Green status light for the right shoulder of a robotic mower: this piece passes the light and carries the lamp board. Coordinates in mm from the ground under the rear axle's middle, x left, y rearward; depths run inward from the supplied skin surface.
- Bezel window, to be filled almost flush: corners (-129, -191), (-130, -317), (-141, -309), (-146, -245), (-146, -199), rounded 1, 1, 8, 300 and 6 in that order, plus 0.15 all round.
- The bezel's front wall is 2.2 thick. The pocket behind it follows the corners (-124, -178), (-125, -331), (-146, -314), (-153, -245), (-153, -192), rounded 1, 1, 22, 400 and 14 in that order, 2.4 inside them. Window and pocket have these outlines at a height of 188 and narrow upward by 0.7 degrees a side.
- Lamp board 100 x 14 x 1.2, centred at (-137, -255), lengthwise along the shoulder. Its lamp side lies 11 straight below the skin at the board's ends and about 14 at its middle, and is bonded to this piece.
- Outdoors, hosed, seen in daylight. 60,000 a year.

Polycarbonate passes light, takes knocks and can be coloured green right through, so the lens needs no filter. Plain grades yellow and turn brittle in the sun, so it has to be a UV-stabilised one. It is injection-moulded in one piece with its board supports.

The window stands in the bezel's opening with 0.15 of gap and stops 0.1 below the skin, where a scraping branch meets the bezel first. Behind it a flange 1.6 thick spreads into the pocket. The flange starts 2.3 deep, which leaves 0.1 for adhesive on the 2.2 wall. Its edge keeps 0.6 from the pocket's, so the window alone locates the lens.

Two ribs, 2 thick and 11 long, reach down from the lens at y -285 and -225. They are cut off on the board's plane, so the board is bonded straight to them at the right distance and needs no screws or bracket. That distance also lets the light of single lamps spread before it reaches the window.

CAD program (CadQuery, mm):

```python
"""Right light lens."""

import math
import cadquery as cq


def tan(degrees):
    return math.tan(math.radians(degrees))


def both(half):
    """A whole outline, or a whole set of places, from the half at +x."""
    return [*half, *[(-p[0], *p[1:]) for p in reversed(half) if p[0]]]


def rect(x0, y0, x1, y1, radius=0):
    return [(x0, y0, radius), (x1, y0, radius), (x1, y1, radius), (x0, y1, radius)]


CROWN = [(-417, 96, 11, 0), (-416, 118, 11, 0), (-412, 133, 11, 1), (-401, 147, 10, 2), (-383, 163, 9, 4), (-350, 186, 6, 7), (-300, 211, 2, 10), (-260, 226, 0, 11),
         (-215, 239, 0, 11), (-160, 249, 0, 11), (-105, 254, 0, 11), (-50, 255, 0, 11), (0, 253, -1, 11), (50, 249, -7, 11), (82, 245, -13, 10), (97, 241, -16, 8),
         (104, 230, -16, 4), (106, 212, -16, 0), (107, 190, -16, 0)]
PLAN = [(62, -414, 150), (163, -379, 95), (200, -319, 105), (208, -157, 62), (113, -95, 30), (57, 114, 4)]  # half the outline at the shell's rim
RIM = [(-430, 108), (-385, 108), (-345, 110), (-305, 115), (-245, 127), (-187, 140), (-160, 148), (-135, 159), (-113, 169), (-89, 176), (-39, 187), (10, 197), (60, 207), (130, 220)]
FLANK = [(-410, 84, 0, 70, 8, 0.3, 0.3), (-404, 85, 0, 50, 10, 0.35, 0.3), (-392, 85, 0, 32, 8, 0.45, 0.3), (-370, 87, 0, 26, 7, 0.55, 0.26), (-335, 88, 0, 25, 6, 0.58, 0.24),
         (-290, 89, -2, 27, 5, 0.58, 0.22), (-240, 89, -8, 29, 5, 0.55, 0.2), (-195, 88, -16, 32, 5, 0.5, 0.18), (-160, 87, -22, 36, 10, 0.45, 0.16), (-135, 86, -22, 46, 26, 0.35, 0.2),
         (-112, 84, -12, 58, 36, 0.33, 0.25), (-92, 80, 2, 65, 26, 0.33, 0.3), (-60, 76, 6, 67, 18, 0.33, 0.3), (0, 70, 0, 69, 16, 0.33, 0.3), (60, 61, 0, 70, 14, 0.33, 0.3),
         (115, 52, 0, 72, 14, 0.33, 0.3)]
LIGHT = [(124, -178, 1), (125, -331, 1), (146, -314, 22), (153, -245, 400), (153, -192, 14)]
LENS = [(129, -191, 1), (130, -317, 1), (141, -309, 8), (146, -245, 300), (146, -199, 6)]


def outline(corners, grow=0, z=0):
    """A closed wire through counterclockwise corners (x, y, radius), moved outward by grow."""
    points = [cq.Vector(x, y, z) for x, y, _ in corners]
    arcs, ends = [], []
    for k, (_, _, radius) in enumerate(corners):
        come = (points[k] - points[k - 1]).normalized()
        go = (points[(k + 1) % len(points)] - points[k]).normalized()
        turn = math.atan2(come.cross(go).z, come.dot(go))
        at = points[k] + (come + go).normalized().cross(cq.Vector(0, 0, 1)) * (grow / math.cos(turn / 2))
        if radius:
            radius = max(radius + grow * math.copysign(1, turn), 0.25)
        run = radius * math.tan(abs(turn) / 2)
        start, end = at - come * run, at + go * run
        ends.append((start, end))
        if radius:
            middle = at + (go - come).normalized() * (radius / math.cos(turn / 2) - radius)
            arcs.append(cq.Edge.makeThreePointArc(start, middle, end))
        else:
            arcs.append(None)
    lines = [cq.Edge.makeLine(a[1], b[0]) for a, b in zip(ends, ends[1:] + ends[:1])]
    return cq.Wire.assembleEdges([e for pair in zip(arcs, lines) for e in pair if e is not None])


def prism(corners, z0, z1, grow, draft, at):
    """An outline that holds at the height given and leans in by the draft toward z1."""
    return cq.Solid.makeLoft([outline(corners, grow - (z - at) * tan(draft), z) for z in (z0, z1)], True)


def one(shape):
    """The largest solid of a boolean's result."""
    return max(shape.Solids(), key=lambda s: s.Volume())


def along(rows, y):
    """The row at y, on smooth curves through a table whose first column is y."""
    k = min(max(sum(r[0] <= y for r in rows) - 1, 0), len(rows) - 2)
    a, b, before, after = rows[k], rows[k + 1], rows[max(k - 1, 0)], rows[min(k + 2, len(rows) - 1)]
    step = b[0] - a[0]
    t = (y - a[0]) / step
    return [(1 + 2 * t) * (1 - t) ** 2 * a[i] + t * t * (3 - 2 * t) * b[i]
            + step * t * (1 - t) * ((1 - t) * (b[i] - before[i]) / (b[0] - before[0]) - t * (after[i] - a[i]) / (after[0] - a[0])) for i in range(1, len(a))]


def heights(shape, x, y):
    """The heights of the ends of an upright line's run within a solid."""
    line = cq.Edge.makeLine(cq.Vector(x, y, 50), cq.Vector(x, y, 300))
    return [v.Z for v in line.intersect(shape).Vertices()]


def roof():
    """All that lies under the crowned top."""
    steps = [0.0]
    for a, b in zip(CROWN, CROWN[1:]):
        steps.append(steps[-1] + math.dist(a[:2], b[:2]))
    wires = []
    for x in (-215, 0, 215):
        share = (x / 100) ** 2
        points = [cq.Vector(x, y + back * share, z - down * share) for y, z, back, down in CROWN]
        feet = [cq.Vector(x, p.y, 20) for p in (points[-1], points[0])]
        wires.append(cq.Wire.assembleEdges([
            cq.Edge.makeSpline(points, parameters=steps),
            *(cq.Edge.makeLine(a, b) for a, b in zip([points[-1], *feet], [*feet, points[0]])),
        ]))
    return cq.Solid.makeLoft(wires)


def flank_grid():
    """Ribs of points from above the crease to below the rim, evenly spaced along the rim."""
    crown = roof()
    rim = outline(both(PLAN))
    spots = sorted((p for p in rim.positions([k / 104 for k in range(104)]) if p.x > 55 and -405 < p.y < 112), key=lambda p: p.y)
    ribs = []
    for spot in spots:
        crease, back, slope, lean, hold, full = along(FLANK, spot.y)
        top = cq.Vector(crease, spot.y + back, max(heights(crown, crease, min(spot.y + back, 85))))
        low = cq.Vector(spot.x, spot.y, along(RIM, spot.y)[0])
        way, chord = cq.Vector(low.x - top.x, -back, 0).normalized(), (top - low).Length
        out = (way - cq.Vector(0, 0, tan(slope))).normalized()
        up = (cq.Vector(0, 0, 1) - way * tan(lean)).normalized()
        rib = cq.Wire.assembleEdges([
            cq.Edge.makeLine(top - out * 14, top),
            cq.Edge.makeBezier([top, top + out * (hold * chord), low + up * (full * chord), low]),
            cq.Edge.makeLine(low, low - up * 10),
        ])
        ribs.append(rib.positions([k / 14 for k in range(15)]))
    return [*([p + cq.Vector(-13, -5.5, 0) * k for p in ribs[0]] for k in (3, 2, 1)), *ribs]


GRID = flank_grid()


def beside(depth=0):
    """All that lies outside the left flank, with a layer of that depth."""
    face = cq.Face.makeSplineApprox(GRID, tol=0.15, minDeg=3, maxDeg=3)
    if depth:
        normals = [[face.normalAt(p).normalized() for p in rib] for rib in GRID]
        grid = [[p - n * math.copysign(depth, n.x) for p, n in zip(*rib)] for rib in zip(GRID, normals)]
        face = cq.Face.makeSplineApprox(grid, tol=0.15, minDeg=3, maxDeg=3)
    return cq.Solid.extrudeLinear(face, cq.Vector(220, 0, 0))


SHOULDER = beside()


def flank_z(x, y):
    return min(heights(SHOULDER, x, y))


def shaft_of(corners, grow=0):
    """An outline drawn up through the shoulder, with draft."""
    return prism(corners, 130, 240, grow, 0.7, at=188)


def flank_layer(corners, grow, outer, inner):
    """What lies within an outline between two depths under the left shoulder's skin."""
    return one(one(shaft_of(corners, grow).intersect(beside(inner))).cut(beside(outer)))


def light_plane():
    """The left light board's top face, which lies under the lens along its slope."""
    a, b, c = (cq.Vector(x, y, flank_z(x, y)) for x, y in ((136, -305), (138, -205), (146, -255)))
    normal = (c - a).cross(b - a).normalized()
    return cq.Plane((a + b) * 0.5 - cq.Vector(0, 0, 11), b - a, normal)


def make_light_lens_left():
    lens = cq.Workplane(obj=flank_layer(LIGHT, -3, 2.3, 3.9)).union(flank_layer(LENS, 0, 0.1, 3))
    above_board = cq.Workplane(light_plane()).rect(200, 200).extrude(50).val()
    under_skin = beside(3)
    for y in (-285, -225):  # the board is bonded to these ribs
        rib = one(prism(rect(131, y - 1, 142, y + 1), 150, 215, 0, -0.5, at=flank_z(137, y) - 12).cut(under_skin))
        lens = lens.union(one(rib.intersect(above_board)))
    return lens


result = make_light_lens_left().mirror("YZ")
```
